- Carries a handle's turning through the end wall of a switch box to a crank inside.
- Wall: steel, 3 mm thick, with a round 32.3 mm hole that is the only bearing.
- The handle's inner face stands 19 mm outside the wall's outer face.
- The crank, 3 mm thick, lies inside the box and has a 6.3 mm centring hole.
- Handle and crank must be locked to each other at a fixed angle, and come apart for service.
- A spring washer between wall and handle pushes the handle outward with 110 N; the hub has to hold against that.
- Turns 36 degrees; worst torque 22.1 N m.
- Greased, indoors; 1,500 a year.

Apart from two screw holes, every face here is round about one axis, so the hub is a turned part, in free-cutting steel with zinc plating.

The journal is 32 mm in diameter, 0.3 mm smaller than the wall's hole, and 22 mm long: 3 mm of wall plus the 19 mm out to the handle. Inside, a disc 50 mm across and 3 mm thick bears on the wall and takes the washer's 110 N. A 6 mm spigot on the disc centres the crank.

For the torque I use two long M5 screws through handle, hub and crank, with lock nuts inside. They also make the joint easy to undo. Their 5.3 mm holes lie 11.5 mm from the axis, as far out as I care to go: 1.85 mm of metal remains to the journal's surface. Each screw then carries 22,100 / 23 = 961 N, about 68 MPa of shear on its thread.

The model, in build123d:

```python
"""Hub. z = 0 is the wall's inner face; z runs into the box, so the journal lies below 0."""

from math import cos, radians, sin
from build123d import *

LENGTH = 500
PLATE = 3
END = LENGTH + PLATE
M5 = 5
PLAY = 0.3
HUB_D = 50
JOURNAL_D = 32
DISC = 3
SPIGOT = 6
HUB_SCREW_R, HUB_SCREW_ANGLE = 11.5, 50
HANDLE_X = END + 19


def polar(r, angle, origin=(0, 0)):
    return origin[0] + r * cos(radians(angle)), origin[1] + r * sin(radians(angle))


def discs(d, points):
    return [Pos(*p) * Face(Wire.make_circle(d / 2)) for p in points]


def pad(faces, z0, z1, taper=0, mode=Mode.ADD):
    """Extrudes faces from z0 to z1 in the part being built; with a taper they narrow toward z1."""
    for face in faces if isinstance(faces, list) else faces.faces():
        solid = extrude(face, abs(z1 - z0), dir=(0, 0, 1), taper=taper, mode=Mode.PRIVATE)
        add(Pos(0, 0, z0) * (solid if z1 > z0 else solid.mirror(Plane.XY)), mode=mode)


def hub_screws(angle):
    return [polar(r, HUB_SCREW_ANGLE - angle) for r in (-HUB_SCREW_R, HUB_SCREW_R)]


with BuildPart() as hub:
    pad(discs(HUB_D, [(0, 0)]), 0, DISC)
    pad(discs(SPIGOT, [(0, 0)]), DISC, 15)
    pad(discs(JOURNAL_D, [(0, 0)]), 0, LENGTH - HANDLE_X)
    with Locations(hub_screws(0)):
        Hole((M5 + PLAY) / 2)

result = hub.part
```
